- Holds two cable conduits where they leave the side of a robot's arm and arch across the elbow.
- Datum: a machined pad on the arm, 106 × 56 mm, with two M8 threads 64 mm apart along its length.
- Twin clamp: 104 mm wide, for two 38 mm conduits at 56 mm pitch, held by one central M8 screw. That screw lies 108 mm above the pad, square to the line of the threads and midway between them. The clamp's back stands 34 mm to the side of that line.
- The conduits run square to the pad.
- They flex in every cycle: allow 200 N across the clamp.
- Dusty hall with some splashes.
- One per robot, 400 a year.

A pad and a clamp face at right angles call for a simple angle, so it is 5 mm S235, laser-cut, bent once and painted. Both legs are 104 mm wide, the same as the clamp, which supports it fully.

The foot is 48 mm deep and fits the pad. The upright leg is 114 mm long and ends 16 mm above the clamp's screw. The bend has an inner radius of 5 mm, equal to the thickness, so the plate doesn't crack.

The worst place is the line through the two 9 mm foot holes, where 86 mm of width is left: 200 N × 108 mm / (86 × 5² / 6) = 60 MPa. That is low enough for a load that comes back with every cycle.

The clamp's hole is tapped M8. Five millimetres give only four turns of thread, so a lock nut goes on behind.

The model, in FreeCAD:

```python
"""Arm bracket."""

import math
import FreeCAD as App
import Part
from FreeCAD import Vector

CLEAR = {3: 3.4, 4: 4.5, 5: 5.5, 6: 6.6, 8: 9, 10: 11, 12: 13.5, 16: 17.5, 20: 22, 24: 26}
BRACKET = 5

BRACKET_W, BRACKET_FOOT, BRACKET_HOLES = 104, 24, ((0, -32), (0, 32))

leg = 114  # length of the leg

bend = Vector(BRACKET_FOOT, -BRACKET_W / 2, 2 * BRACKET)
top = bend.z + leg


def at(x, z):
    """A point of the side profile."""
    return Vector(x, -BRACKET_W / 2, z)


def bend_arc(r):
    """The quarter turn from the foot up to the leg."""
    middle = bend + Vector(math.sqrt(0.5), 0, -math.sqrt(0.5)) * r
    return Part.Arc(bend + Vector(0, 0, -r), middle, bend + Vector(r, 0, 0)).toShape()


inner, outer = BRACKET_FOOT + BRACKET, BRACKET_FOOT + 2 * BRACKET
profile = Part.Wire([
    Part.makeLine(at(-BRACKET_FOOT, 0), at(BRACKET_FOOT, 0)),
    bend_arc(2 * BRACKET),
    Part.makeLine(at(outer, bend.z), at(outer, top)),
    Part.makeLine(at(outer, top), at(inner, top)),
    Part.makeLine(at(inner, top), at(inner, bend.z)),
    bend_arc(BRACKET),
    Part.makeLine(at(BRACKET_FOOT, BRACKET), at(-BRACKET_FOOT, BRACKET)),
    Part.makeLine(at(-BRACKET_FOOT, BRACKET), at(-BRACKET_FOOT, 0)),
])
bracket = Part.Face(profile).extrude(Vector(0, BRACKET_W, 0))

# foot holes
for x, y in BRACKET_HOLES:
    bracket = bracket.cut(Part.makeCylinder(CLEAR[8] / 2, BRACKET + 2, Vector(x, y, -1)))

# clamp screw
bracket = bracket.cut(Part.makeCylinder(8 / 2, BRACKET + 2, Vector(inner - 1, 0, top - 16), Vector(1, 0, 0)))

result = bracket
Part.show(result)
```
